Needed: the side and back walls of a -80 °C chamber, backed by foam. Inside it is 760 mm wide, 685 mm deep and 1,275 mm high. Datum: floor, front plane, centre line.

- Floor and ceiling sheets lap 18 mm outside the walls.
- In front, a plastic strip needs backing from 394 to 401 mm off centre; inner doors close inside it on the left.
- Cooling tube hugs the outside in eight passes: six of 9.5 mm, bent at 20 mm centre-line radius, and the middle two of 8 mm, bent at 18 mm.
- Four shelf rails, 540 N each: 4 mm rivets 53, 87, 603 and 637 mm back, 47, 639 and 1,231 mm up.
- Right: M4 clinch nuts 14 mm back, 90 mm above and below five hinge centres, the first 127.5 mm up, pitch 255.
- Left, 70 mm up: 12 mm conduit 330 mm back, 3.5 mm tapping screws 299 and 581 mm back; another 480 mm back, 87 mm up.
- Back: 30 mm sleeve, 250 mm left, 200 mm up.

Ethanol-wiped. 3,000 yearly.

Both sides and the back are one sheet, so there are no upright seams to leak foam or trap dirt. It is 1 mm DC01 steel, laser-cut, folded and powder-coated. Stainless would resist scratches better but costs more. Steel also spreads the cold between the tube's passes.

The rear corners have a 15 mm inside radius, which is 16 mm outside. The 9.5 mm cooling tube's inner side bends at 20 - 4.75 = 15.25 mm, so it stays within about 0.3 mm of the steel all the way round. The 8 mm tube's bends at 18 - 4 = 14 mm and stands up to about 0.8 mm off in the corners, which heat-transfer mastic fills. A tight fold would stand in the tube's way. The wide radius is also easier to wipe.

At the front each side turns outward in a lip that ends 21 mm from the opening. On the left the inner doors close on it, and on both sides its last 7 mm backs the plastic strip.

The sheet is 1,273 mm high, which leaves 1 mm at the floor and at the ceiling. Each shelf rail's 540 N is shared by six rivets, 90 N apiece. The hinge holes are 5.4 mm for clinch nuts, because 1 mm of steel is too thin to tap M4.

The model, in build123d:

```python
"""Liner. Its origin is on the centre line and the front plane at mid-height, 637.5 mm above the chamber's floor; x points right, y back, z up.
Heights in the constants count from the ground, 570 mm below the chamber's floor."""

from functools import cache
from build123d import *

WIDTH, HEIGHT = 1030, 1980
DEPTH = 820
DECK_TOP = 435
WALL = 135
SKIN = 1
LIP = 21
COVE = 15
SIDE, CAB_H, MID = WIDTH / 2, HEIGHT - DECK_TOP, (HEIGHT + DECK_TOP) / 2
ROOM_X, ROOM_Y, ROOM_H = SIDE - WALL, DEPTH - WALL, CAB_H - 2 * WALL
ACCESS_D = 30
DOORS = 5
DOOR_PITCH = 255
PILASTER_Y = (70, 620)
PILASTER_Z = 1209
PILASTER_L = 1208
PILASTER_H = 8
GUARD_Y, GUARD_Z, GUARD_L = 440, 640, 300
COVER_T = 1.2
CONDUIT = (12, 1, 30)
CONDUIT_HOLE = CONDUIT[0] + 0.4
RIGHT, LEFT, BACK, FORE, UP, DOWN = (1, 0, 0), (-1, 0, 0), (0, 1, 0), (0, -1, 0), (0, 0, 1), (0, 0, -1)
CUT = Mode.SUBTRACT


def at(x, y, z, way=UP, across=None):
    """A place whose z points along way and whose x points along across."""
    return Plane((x, y, z), across or (BACK if way[0] else RIGHT), way).location


CHAMBER = at(0, 0, MID)
INNER_Z = [MID + DOOR_PITCH * (k - (DOORS - 1) / 2) for k in range(DOORS)]
PILASTERS = [at(-way[0] * (ROOM_X - PILASTER_H), y, PILASTER_Z, (-way[0], 0, 0)) for way in (RIGHT, LEFT) for y in PILASTER_Y]
PROBE_CLIP = at(-ROOM_X, GUARD_Y + 40, GUARD_Z, RIGHT, UP)
ACCESS = [at(-250, DEPTH, 770, BACK), at(-250, ROOM_Y, 770, FORE)]
PROBE_X = -440
PROBE_SEALS = [at(-ROOM_X, 330, GUARD_Z, RIGHT), at(PROBE_X, 140, DECK_TOP, DOWN)]
PILASTER_RIVETS = [place * at(x, k * (PILASTER_L / 2 - 12), PILASTER_H - COVER_T, DOWN) for place in PILASTERS for k in (-1, 0, 1) for x in (-17, 17)]
LEAF_SCREWS = [at(ROOM_X - 1, 14, z + k, LEFT) for z in INNER_Z for k in (-90, 90)]
LINER_SCREWS = [at(1 - ROOM_X, GUARD_Y + k * (GUARD_L / 2 - 9), GUARD_Z, RIGHT) for k in (-1, 1)] + [PROBE_CLIP * Pos(17, 0, 2)]


def holes(place, spots, d, reach=7):
    """Holes in the piece that stands at place, for the fasteners at spots."""
    with Locations([place.inverse() * spot for spot in spots]):
        Cylinder(d / 2, 2 * reach, mode=CUT)


def folded(t, length, points, plane=Plane.XZ, radii=None):
    """Sheet bent along a middle line, at an inside radius of t unless radii are given."""
    with BuildSketch(plane) as section:
        with BuildLine():
            FilletPolyline(*points, radius=[r + t / 2 for r in radii or [t] * (len(points) - 2)])
        trace(line_width=t)
    extrude(section.sketch, length / 2, both=True)


@cache
def make_liner():
    x, y = ROOM_X + SKIN / 2, ROOM_Y + SKIN / 2
    half = [(ROOM_X + LIP, SKIN / 2), (x, SKIN / 2), (x, y)]
    with BuildPart() as p:
        folded(SKIN, ROOM_H - 2 * SKIN, half + [(-u, v) for u, v in half[::-1]], Plane.XY, (SKIN, COVE, COVE, SKIN))
        holes(CHAMBER, LINER_SCREWS, 2.7)
        holes(CHAMBER, LEAF_SCREWS, 5.4)
        holes(CHAMBER, PILASTER_RIVETS, 4.2)
        holes(CHAMBER, ACCESS[1:], ACCESS_D + 0.4)
        holes(CHAMBER, PROBE_SEALS[:1], CONDUIT_HOLE)
    return p.part


result = make_liner()
```
